A cylinder's rod has to be joined to a 30 mm cross pin held in two tower plates 80 mm apart, with an 8.5 mm spacer inside each plate. The pin's axis lies 122 mm beyond the rod's shoulder. From that shoulder the rod has an M27 × 2 thread 38 mm long, then a plain end 23 mm across and 12 mm long. Its end face has a 12 mm hexagon socket, and a key must still reach it with this part in place, so that the joint can be tightened and later undone. The push is 56 kN in service and 65.5 kN at most, swinging a few degrees, outdoors. The joint must not unscrew itself. Fifty a year are wanted.

Between the spacers there is 63 mm, so the fork is 62 mm wide and has 1 mm of play. A slot of 28 mm splits it into two arms of 17 mm. The slot opens onto the end of the rod, which is how the hexagon key gets in.

At 65.5 kN the pin bears on 30 × 34 mm, or 64 MPa, and the eye has 16 mm of steel round the hole. The eye swings steel on steel, and outdoors it would rust and wear if no grease could be pumped in. So each arm has a 5 mm hole from the middle of its crown, 22.5 mm from the fork's centre plane, through to the bore, tapped M6 for 8 mm to take a grease nipple. The push presses the pin against the rod's side of the bore, so the grease comes in on the open side. I use 42CrMo4 for the threads and the eye. The shank is turned and tapped first, then the arms are milled from three sides. An 88 mm round just holds the corners of the 62 × 62 mm eye.

The M27 thread runs 54 mm deep and takes the rod's thread and plain end. An M8 set screw, 44 mm up, bears on that plain end, so it locks the joint without bruising the thread. The arms have no hole for a keeper beside the eye: nothing would be fastened in it, and 5 mm there would leave only 3 mm of steel at the eye's edge.

The model, in CadQuery:

```python
"""Rod fork."""

from math import dist, radians, tan
import cadquery as cq

LEAD_IN = 0.5
TOP_PIN, PIVOT = (0, 536), (-155, 10)
TAIL = (-123, 108)
TOP_PIN_D = 30
FORK_GAP = 28
ROD_THREAD = 27
ROD_PITCH = 2
FORK_Z, FORK_W, FORK_ARM, FORK_SLOT_Z, FORK_SLOT_R = 380, 62, 54, 58, 8
FORK_NECK, FORK_BOSS, FORK_BELLY = (42, 26), (52, 31), (88, 68)  # diameter, and height above the rod's shoulder
FORK_TAP_L = 54
SET_SCREW_Z = 44
SET_SCREW_D = 8
NIPPLE_THREAD, NIPPLE_TAP_L, GREASE_D, GREASE_END = 6, 8, 5, 10  # DIN 71412 A, M6; the drill stops in the bore, 10 from the pin's axis
TAIL_PIN = (PIVOT[0] + TAIL[0], PIVOT[1] + TAIL[1])
RAM_L = dist(TAIL_PIN, TOP_PIN)
FORK_EYE_Z = RAM_L - FORK_Z


def turned(*profile):
    """Revolves a profile of (diameter, z) corners about Z."""
    return (
        cq.Workplane("XZ")
        .polyline([(d / 2, z) for d, z in profile])
        .close()
        .revolve(360, (0, 0, 0), (0, 1, 0))
    )


def drilling(at, along, *steps):
    """The room left by stepped tools, each (diameter, depth); the last one is a drill with a 140 degree point."""
    corners, above = [(0, -2)], -2
    for d, depth in steps:
        corners += [(d, above), (d, depth)]
        above = depth
    room = turned(*corners, (0, above + steps[-1][0] / 2 * tan(radians(20))))
    return cq.Workplane(obj=room.val().moved(cq.Location(cq.Plane(origin=at, normal=along))))


def pin_bore(d, thickness):
    """A bored hole through a plate, with a lead-in at each face."""
    half, mouth = thickness / 2, d + 2 * LEAD_IN
    return turned((0, -half), (mouth, -half), (d, LEAD_IN - half), (d, half - LEAD_IN), (mouth, half), (0, half))


def fork_outline():
    """The arms, seen along the pin."""
    eye = cq.Workplane("XZ", origin=(0, 0, FORK_EYE_Z)).circle(FORK_W / 2).extrude(FORK_W / 2, both=True)
    return (
        cq.Workplane("XY")
        .box(FORK_ARM, FORK_W, FORK_EYE_Z, centered=(True, True, False))
        .union(eye)
        .edges("|Y")
        .filter(lambda e: 1 < e.Center().z < FORK_EYE_Z - 1)
        .fillet(30)
    )


top = FORK_EYE_Z + FORK_W
fork = (
    cq.Workplane("XZ")
    .moveTo(0, 0)
    .lineTo(0, top)
    .lineTo(FORK_BELLY[0] / 2, top)
    .lineTo(FORK_BELLY[0] / 2, FORK_BELLY[1])
    .tangentArcPoint((FORK_BOSS[0] / 2, FORK_BOSS[1]), relative=False)
    .lineTo(FORK_BOSS[0] / 2, FORK_NECK[1])
    .lineTo(FORK_NECK[0] / 2, FORK_NECK[1])
    .lineTo(FORK_NECK[0] / 2, 0)
    .close()
    .revolve(360, (0, 0, 0), (0, 1, 0))
    .intersect(fork_outline())
)

slot = (
    cq.Workplane("XY", origin=(0, 0, FORK_SLOT_Z))
    .box(2 * FORK_W, FORK_GAP, top, centered=(True, True, False))
    .edges("|X")
    .fillet(FORK_SLOT_R)
)
fork = fork.cut(slot)
fork = fork.cut(pin_bore(TOP_PIN_D, FORK_W).rotate((0, 0, 0), (1, 0, 0), 90).translate((0, 0, FORK_EYE_Z)))

for side in (-1, 1):  # a grease nipple in the middle of each arm's crown
    fork = fork.cut(
        drilling(
            (0, side * (FORK_GAP + FORK_W) / 4, FORK_EYE_Z + FORK_W / 2),
            (0, 0, -1),
            (NIPPLE_THREAD, NIPPLE_TAP_L),
            (GREASE_D, FORK_W / 2 - GREASE_END),
        )
    )
fork = fork.cut(drilling((0, 0, 0), (0, 0, 1), (ROD_THREAD, FORK_TAP_L), (ROD_THREAD - ROD_PITCH, FORK_SLOT_Z + FORK_SLOT_R)))
fork = fork.cut(drilling((-FORK_W / 2, 0, SET_SCREW_Z), (1, 0, 0), (SET_SCREW_D, FORK_W / 2)))

result = fork
```
